Under the 160 °C table of a slot die coater hangs a heater block, 230 x 124 mm; this part keeps fingers off the block and its leads, and we need 60 a year. Taking the table's middle and the top of the carriage plate below as datum, with the front at -y, the block starts 4 mm up and the table 15 mm up, on spacers 15.5 mm across at x ±130, y ±90; the plate has M3 threads at x ±110, y ±72 and a 12 mm cable hole at x -48, y -79. An insulating board, 235 x 111 mm, keeps the block's heat from the plate. It lies loose and flush in it with 0.5 mm of play all round and must be held down, and an earth wire crosses from a screw at x 16, y -90 to the cable hole.

One folded pan can fence the block and hold the board. I cut it from 0.91 mm stainless 304, deburr it and fold up four walls: smooth edges do not cut the leads. A polish would return little heat, as 107 of the block's 124 mm of width face the board through the open floor.

The pan is 244 x 170 mm, so its corners pass the spacers by 1.7 mm, and 22 mm remain between block and front wall for the leads. The walls are 12 mm high. They stop 3 mm under the table, so it passes them no heat by contact.

The floor is cut out to 231 x 107 mm. What remains is a rim that laps the board by 2 mm on every side, or 1.5 mm if the board has shifted. The rim stays 3.1 mm under the block.

An 18 mm wide window in the rim and the foot of the front wall clears the cable hole. A notch in that wall's top, 24 x 4 mm, lets the earth wire in.

The model, in build123d:

```python
"""Heater guard. A folded pan between the spacers: keeps fingers from the heater block and its leads, and stops short of the hot table."""

from build123d import *

Z = Vector(0, 0, 1)
DOWN = (Align.CENTER, Align.CENTER, Align.MAX)  # hangs under its origin


def both(*sizes):
    """Each size to either side of the middle."""
    return sorted(side * size for size in sizes for side in (-1, 1))


def row(pitch, count, middle=0):
    """Evenly spaced places about a middle."""
    return [middle + pitch * (k - (count - 1) / 2) for k in range(count)]


def grid(xs, ys, zs):
    """Every point that these coordinates give; each is a number or a list."""
    xs, ys, zs = (v if isinstance(v, (list, tuple)) else [v] for v in (xs, ys, zs))
    return [Vector(x, y, z) for x in xs for y in ys for z in zs]


CLEARANCE = {3: 3.4, 4: 4.5, 5: 5.5, 6: 6.6, 8: 9}
COUNTERBORE = {3: 6.5, 4: 8, 5: 9.5, 6: 11}
SADDLE_HOLE_AT, SADDLE_HOLE_D = (-48, -79), 12  # for leads and hose
PAN_SIZE, PAN_T, PAN_SCREWS = (244, 170, 12), 0.91, (both(110), both(72))  # the heater guard
PAN_WINDOW, PAN_NOTCH = (SADDLE_HOLE_D + 6, 5), (-10, 24, 4)  # round the cable hole: width, height; for the earth wire: place, width, depth
BOARD_SIZE = (235, 111, 8)
BOARD_R = 8
BOARD_LAP = 2


def facing(point, way, across=None):
    """A place whose z points along way, and whose x along across."""
    return Location(Plane(Vector(point), x_dir=across, z_dir=way))


def block(xs, ys, zs, mode=Mode.ADD):
    """A box between these limits."""
    with Locations((min(xs), min(ys), min(zs))):
        Box(*(max(v) - min(v) for v in (xs, ys, zs)), align=Align.MIN, mode=mode)


def bore(points, way, d, depth):
    """Flat-bottomed or through holes in a face that looks along way."""
    with Locations(*[facing(p, way) for p in points]):
        Cylinder(d / 2, depth, align=DOWN, mode=Mode.SUBTRACT)


def clear(points, way, m, through, head=0):
    """Clearance holes for screws, counterbored by head."""
    bore(points, way, CLEARANCE[m], through)
    if head:
        bore(points, way, COUNTERBORE[m], head)


def folded(corners, t):
    """The section of a sheet that lies to the left of a line of corners; each bend has the radius t inside."""
    near = [Vector(c) for c in corners]
    lefts = [Z.cross((b - a).normalized()) for a, b in zip(near, near[1:])]
    pairs = list(zip([lefts[0], *lefts], [*lefts, lefts[-1]]))
    far = [p + (a + b) * (t / (1 + a.dot(b))) for p, (a, b) in zip(near, pairs)]
    with BuildSketch(mode=Mode.PRIVATE) as section:
        Polygon(*near, *far[::-1], align=None)
        for p, q, (a, b) in list(zip(near, far, pairs))[1:-1]:
            outer, inner = (p, q) if a.cross(b).Z > 0 else (q, p)
            fillet(section.vertices().sort_by_distance(outer)[0], 2 * t)
            fillet(section.vertices().sort_by_distance(inner)[0], t)
    return section.sketch


def board_outline(grown=0):
    """The insulating board's outline, so much larger all round."""
    with BuildSketch(mode=Mode.PRIVATE) as outline:
        RectangleRounded(BOARD_SIZE[0] + 2 * grown, BOARD_SIZE[1] + 2 * grown, BOARD_R + grown)
    return outline.sketch


x, y, high = PAN_SIZE[0] / 2, PAN_SIZE[1] / 2, PAN_SIZE[2]
(hole_x, hole_y), (window_w, window_h), (notch_x, notch_w, notch_depth) = SADDLE_HOLE_AT, PAN_WINDOW, PAN_NOTCH
relief = 2 * PAN_T + 0.5
long_sides = folded([(-y, high), (-y, 0), (y, 0), (y, high)], PAN_T)
short_sides = folded([(-x, high), (-x, 0), (x, 0), (x, high)], PAN_T)
with BuildPart() as guard:
    extrude(Plane.YZ * long_sides, amount=x - relief, both=True)
    extrude(Plane.XZ * short_sides, amount=y - relief, both=True)
    for side in (-1, 1):  # past the bends the walls widen to close the corners
        block(both(x), (side * y, side * (y - PAN_T)), (relief, high))
        block((side * x, side * (x - PAN_T)), both(y - PAN_T - 0.5), (relief, high))
    block(row(window_w, 2, hole_x), (-y, hole_y + window_w / 2), (0, window_h), Mode.SUBTRACT)
    block(row(notch_w, 2, notch_x), (-y, PAN_T - y), (high - notch_depth, high), Mode.SUBTRACT)
    extrude(board_outline(-BOARD_LAP), amount=PAN_T, mode=Mode.SUBTRACT)  # the floor is a rim that holds the board down
    clear(grid(*PAN_SCREWS, 0), -Z, 3, PAN_T)

result = guard.part
```
